- Joins a hinged brush head to the left front corner of a washing robot. 300 a year.
- Datum: the glass under the deck's middle; x left, y aft, z up.
- Pivot: 10 mm pin in a flanged bush of 12 outside diameter, at y -332, z 82. The lug behind it ends at x 350.
- Head's beam: 30 square, rear face y -450, centre z 107.5; two M6 at x 308 and 329.
- Depth setting: an M6 x 35 screw at x 339, z 44 bears on the robot's front wall at y -347. It carries 250 N, and about 1,800 N (estimated) if the head is dropped.
- Lift: 10 degrees, ended by a fixed 10 mm stud at y -332, z 50, which crosses the arm's plane. With the pin out, the head is drawn 3.5 mm forward, so that the stop screw passes a screw head on the wall at x 340, z 61, and must then lift straight off.
- Spray, hard water and sun.

The arm is cut from 5 mm sheet of 304, which needs no coating, and two tabs are folded inward: one behind the beam for its screws, one 25 mm ahead of the front wall for the stop screw. After folding, the bush's seat is reamed and the stop's hole tapped.

A notch clears the fixed stud. Its rear edge meets the stud at 10 degrees of lift, and it is open below, so the head lifts off.

The stop screw sits 15 mm from the middle of the web. At 250 N its tab, 22 high, sees 250 x 15 / 92 mm³ = 41 MPa. A dropped head would bring about 295 MPa, above the minimum yield of 304. The tab may then bend slightly, and the depth has to be set again.

Between the notch and the relief beside that tab, 21.5 mm of web remain. A dropped head twists them with 1,800 x 15 / (0.285 x 21.5 x 5²) = 176 MPa of shear, above the 120 MPa or so at which 304 yields in shear, so the web may stay twisted as well. The relief's corners are rounded to 2.5, because the load passes round them.

CAD program (OpenSCAD, mm):

```openscad
// Left head arm. Drawn lying: x runs aft, y is its height, and the two tabs hang down. z points outward from the web's inner face, which is at x 351.5 on the robot.

$fn = 96;
eps = 0.01;

END_Z = 33;
PIVOT = [-332, 82];
HEAD_LIFT = 10;  // the brush rides up 40
LIFT_STOP_R = 32;
ARM_X = 351.5;
ARM_T = 5;
ARM_R = 6.5;
STOP_SCREW = [339, 44];
STOP_TAB_Y = -372;
ARM_SCREW_X = [308, 329];
BEAM = 30;
BEAM_REAR = -450;
BEAM_TOP = 122.5;
BEAM_Z = BEAM_TOP - BEAM / 2;
CLEAR_M6 = 6.6;
ARM_BUSH_D = 12;
ARM_STOP_D = 6;

ARM_TAB_Z = [94, 121];
STOP_TAB_Z = [END_Z, 55];
THROAT_R = 2.5;

t = ARM_T;
bend = ARM_T + ARM_R;
beam = BEAM_REAR + bend;
stop = STOP_TAB_Y - t + bend;

// corners of the outline: x, y, radius
heel = [-303, STOP_TAB_Z[0], 8];
shoulder = [-318, 96, 8];
waist = [-395, 98, 8];
knee = [-422, 80, 8];
throat = [[stop + 3, 61, THROAT_R], [stop + 3, STOP_TAB_Z[1], THROAT_R]];  // the head's weight passes round this relief into the stop

function polar(centre, r, degrees) = centre + r * [cos(degrees), sin(degrees)];
function xy(p) = [p[0], p[1]];
function unit(v) = v / norm(v);

// The arc of radius r that rounds corner b between its neighbours a and c.
function corner_arc(a, b, c, r) =
    let (
        u = unit(a - b),
        v = unit(c - b),
        half = acos(u * v) / 2,
        centre = b + unit(u + v) * r / sin(half),
        first = b + u * r / tan(half) - centre,
        start = atan2(first[1], first[0]),
        sweep = sign(cross(v, u)) * (180 - 2 * half),
        n = ceil(abs(sweep) / 360 * $fn)
    )
    [for (i = [0:n]) polar(centre, r, start + sweep * i / n)];

// A polygon of [x, y, radius] corners.
module rounded(corners) {
    n = len(corners);
    polygon([
        for (i = [0:n - 1])
            let (p = corners[i])
            each p[2] == 0
                ? [xy(p)]
                : corner_arc(xy(corners[(i + n - 1) % n]), xy(p), xy(corners[(i + 1) % n]), p[2])
    ]);
}

// A rectangle between two pairs of coordinates.
module box(xs, ys, r = 0) {
    rounded([[xs[0], ys[0], r], [xs[1], ys[0], r], [xs[1], ys[1], r], [xs[0], ys[1], r]]);
}

// A tab bent down from the web, with its outer face at x = y and its end at z = tip.
module folded(y, zs, tip) {
    translate([0, zs[1], 0])
        rotate([90, 0, 0])
            linear_extrude(zs[1] - zs[0])
                rounded([
                    [y + bend + 1, t, 0], [y, t, bend], [y, tip, 0],
                    [y + t, tip, 0], [y + t, 0, ARM_R], [y + bend + 1, 0, 0]
                ]);
}

module outline() {
    lifted = polar(PIVOT, LIFT_STOP_R, HEAD_LIFT - 90);
    difference() {
        rounded([
            heel, shoulder, waist,
            [beam + 6, ARM_TAB_Z[1], 0], [beam, ARM_TAB_Z[1], 0],
            [beam, ARM_TAB_Z[0], 0], [beam + 6, ARM_TAB_Z[0], 0],
            knee, throat[0], throat[1],
            [stop, STOP_TAB_Z[1], 0], [stop, STOP_TAB_Z[0], 0]
        ]);
        // the notch for the lift stop is open below, so that the head lifts off
        box([PIVOT[0] - 9, lifted[0] + 5], [0, lifted[1] + 6.5], 5);
    }
}

module arm() {
    difference() {
        union() {
            linear_extrude(t) outline();
            folded(BEAM_REAR, ARM_TAB_Z, ARM_SCREW_X[0] - 10 - ARM_X);
            folded(STOP_TAB_Y - t, STOP_TAB_Z, STOP_SCREW[0] - 10 - ARM_X);
        }

        // beam screws
        for (x = ARM_SCREW_X)
            translate([BEAM_REAR - eps, BEAM_Z, x - ARM_X])
                rotate([0, 90, 0])
                    cylinder(d = CLEAR_M6, h = t + 2 * eps);

        // pivot bush
        translate([PIVOT[0], PIVOT[1], -eps])
            cylinder(d = ARM_BUSH_D, h = t + 2 * eps);

        // stop screw
        translate([STOP_TAB_Y - t - eps, STOP_SCREW[1], STOP_SCREW[0] - ARM_X])
            rotate([0, 90, 0])
                cylinder(d = ARM_STOP_D, h = t + 2 * eps);
    }
}

arm();
```
